Keep the grease in and salt water out of a needle bearing on a universal joint's cross. The journal is 10 mm across and rises, with a 1 mm root radius, from a flat shoulder 12.4 mm across and 6.8 mm from the cross's centre. The bearing's cup has its mouth 9.3 mm from the centre; it is 14 mm across there, with an outer edge rounded to 0.6 mm and a 10.4 mm opening. The cup rocks up to 30 degrees each way on the journal at every turn of the steering, and must do so easily, at -30 to 80 °C. A shaft has eight such bearings, which makes 1.6 million seals a year.

There is a 2.5 mm gap between shoulder and cup to close, with little friction. A moulded NBR ring does it, since NBR stands grease.

- The bore is 9.5 mm, so the ring is stretched 5% on the journal and stays with the cross. Only its rim rubs on the cup.
- It is 3 mm high at the rim. Closing to 2.5 mm presses the rim back by up to 17%, partly by bending, since it overhangs the shoulder. That is enough to follow the cup's mouth as it rocks.
- The rim is a narrow lip, about 0.6 mm wide, at 14 mm across. It meets the rounded edge of the cup, where nothing sharp can cut it.
- Inside the rim the ring is only 2.1 mm high and stays 0.4 mm clear of the cup, which keeps the friction low.
- A 1 mm chamfer at the bore clears the journal's root, so the ring sits flat on its shoulder.

The part in CadQuery (millimetres):

```python
"""Journal seal."""

import cadquery as cq

SHOULDER = 6.8
JOURNAL_FILLET = 1
SEAL_D, SEAL_BORE, SEAL_H = 14, 9.5, 3  # squeezed to 2.5 between the shoulder and the cup's rounded mouth

bore, r, lip = SEAL_BORE / 2, SEAL_D / 2, SHOULDER + SEAL_H

# an (x, radius) profile revolved about x
result = (
    cq.Workplane("XY")
    .polyline([(SHOULDER + JOURNAL_FILLET, bore), (SHOULDER, bore + JOURNAL_FILLET), (SHOULDER, r - 0.5), (SHOULDER + 1, r), (lip, r),
               (lip, r - 0.55), (lip - 0.9, r - 0.7), (lip - 0.9, bore)])
    .close()
    .revolve(360, (0, 0, 0), (1, 0, 0))
)
```
